On its left side a robot's wrist hangs on a hollow pivot, fixed in the fork's cheek, that also anchors the bend gear. Distances run outward from the wrist's centre, in mm.

- Cheek: bore 66, from 49 to 61; outside it, six M4 threads on a 77 circle.
- Wrist bearing: bore 60, from 33 to 43, sliding fit. Seal lip on 65, from 43 to 47.
- Flexible gear cup: 50.5 across, reaching in to 22; its back bears at 51 through a 0.2 nickel-diamond friction shim, and takes eight M3 screws of class 12.9 on a 24 circle.
- Input shaft through the middle: bush, seal and bearing, all 19 across, between 51 and 65; the bearing must be held outward.
- Belt pulley's rim begins at 68.5.
- M6 grease outlet from the gear room.
- Peak: 82 N m about the axis, 1.5 kN across it.
- 1,200 a year.

Bearing and gear cup want the same length of axis, so the pivot is a sleeve round the cup. Its 53 mm bore clears the cup by 1.25 mm all round, and 3.5 mm of wall remains under the 60 mm journal. In aluminium that wall would be soft and the seal would wear its land, so the part is turned from C45 bar. Journal, seal land and cheek pilot are ground.

The outside grows in steps, 60, 65, 66 and 86 mm, so it slides in from outside through seal and bearing without scraping either. The 86 mm flange is 6 mm thick and ends at 67, short of the pulley.

Behind the cup the metal is 16 mm thick. It holds the eight M3 threads and a 19 mm bore for bush, seal and bearing, which a 16 mm lip closes at the outer end. The six flange screws see 82 / 0.0385 = 2.1 kN together, or 355 N each. The cup's eight M3 screws sit further in and see 82 / 0.012 = 6.8 kN together. Tightened to about 4 kN each, they would hold only 8 x 4 x 0.15 = 4.8 kN on bare steel, and the cup would slip. The friction shim, at 0.5, raises that to 16 kN, so it must never be left out. The grease outlet is tapped right through at radius 23.

The part in CadQuery (millimetres):

```python
"""Bend trunnion."""

import math
import cadquery as cq


class Bearing:
    """One ring is pressed, in an N7 seat or on an m5 journal; the other slides in H7 or on g6, so that no press goes through the balls."""

    def __init__(self, bore, outer, wide):
        self.bore, self.outer, self.wide = bore, outer, wide

    sliding_seat = property(lambda self: self.outer + CLOSE)
    sliding_journal = property(lambda self: self.bore - CLOSE)


PITCH = {3: 0.5}
CLEAR = {4: 4.5}
CLOSE = 0.01  # the play of what centres a gear set or slides in a bearing
SEATING = 0.02  # comes off the pilot that sits in the cheek
LEAD = 0.5  # lead-in chamfer
BEND_GEAR_WIDE, BEND_GEAR_DEEP = 7.5, 21.3
BEND_GEAR_BOSS_CIRCLE, BEND_GEAR_BOSS_SCREWS, BEND_GEAR_BOSS_SCREW = 24, 8, 3
SHIM = 0.2  # the friction shim between the gear cup and its seat
SLIM_BEARING = Bearing(60, 78, 10)
PULLEY_BEARING = Bearing(8, 19, 6)
BEND_SEAL = Bearing(65, 78, 4)
FORK_HALF = 61
FORK_GAP = 49
CHEEK_PILOT = 66
WRIST_HALF = 47
BEND_SPLINE_Y = 22
BEND_BEARING_Y = WRIST_HALF - BEND_SEAL.wide - SLIM_BEARING.wide
BEND_CUP_Y = BEND_SPLINE_Y + BEND_GEAR_WIDE + BEND_GEAR_DEEP
TRUNNION_END = FORK_HALF + 6
BEND_OUTLET = (-23, 0)
PULLEY_BEARING_Y = FORK_HALF - 2
PULLEY_HUB_Y = PULLEY_BEARING_Y + PULLEY_BEARING.wide

# steps along z: (diameter, up to z)
OUTER = [(SLIM_BEARING.sliding_journal, BEND_BEARING_Y + SLIM_BEARING.wide), (BEND_SEAL.bore, FORK_GAP),
         (CHEEK_PILOT - SEATING, FORK_HALF), (86, TRUNNION_END)]
INNER = [(53, BEND_CUP_Y + SHIM), (PULLEY_BEARING.sliding_seat, PULLEY_HUB_Y), (16, TRUNNION_END)]


def contour(start, steps, outward):
    """The (radius, z) line of a row of turned steps, with a lead-in on each edge that stands out."""
    line, z = [], start
    for d, to in steps:
        line += [(d / 2, z), (d / 2, to)]
        z = to
    out = []
    for k, (r, z) in enumerate(line):
        before = line[k - 1] if k else (r - outward * 3, z)
        after = line[k + 1] if k + 1 < len(line) else (r - outward * 3, z)
        side, way = (before, 1) if before[1] == z else (after, -1)
        drop = (r - side[0]) * outward
        lead = LEAD if drop > 1.6 and r > 6 else 0.3
        out += [(r - outward * lead, z), (r, z + way * lead)][::way] if drop > 0.4 else [(r, z)]
    return out


body = (
    cq.Workplane("XZ")
    .polyline(contour(BEND_BEARING_Y, OUTER, 1) + contour(BEND_BEARING_Y, INNER, -1)[::-1])
    .close()
    .revolve(360, (0, 0, 0), (0, 1, 0))
)

# flange screws
flange_screws = (
    cq.Workplane("XY", origin=(0, 0, FORK_HALF))
    .polarArray(77 / 2, 0, 360, 6)
    .circle(CLEAR[4] / 2)
    .extrude(TRUNNION_END - FORK_HALF)
)

# cup screws: the thread, then the drill with its 140 degree point
cup_seat = BEND_CUP_Y + SHIM
thread_end = BEND_CUP_Y + 7
thread_r = BEND_GEAR_BOSS_SCREW / 2
drill_r = (BEND_GEAR_BOSS_SCREW - PITCH[BEND_GEAR_BOSS_SCREW]) / 2
shoulder = thread_end + 3 * PITCH[BEND_GEAR_BOSS_SCREW]
point = drill_r / math.tan(math.radians(140 / 2))
cup_screw = (
    cq.Workplane("XZ")
    .polyline([(0, cup_seat), (thread_r, cup_seat), (thread_r, thread_end), (drill_r, thread_end),
               (drill_r, shoulder), (0, shoulder + point)])
    .close()
    .revolve(360, (0, 0, 0), (0, 1, 0))
    .val()
)
cup_screws = (
    cq.Workplane("XY")
    .polarArray(BEND_GEAR_BOSS_CIRCLE / 2, 0, 360, BEND_GEAR_BOSS_SCREWS)
    .eachpoint(lambda place: cup_screw.moved(place))
)

# grease outlet
grease_outlet = (
    cq.Workplane("XY", origin=(0, 0, cup_seat))
    .center(*BEND_OUTLET)
    .circle(6 / 2)
    .extrude(TRUNNION_END - cup_seat)
)

result = body.cut(flange_screws).cut(cup_screws).cut(grease_outlet)
```
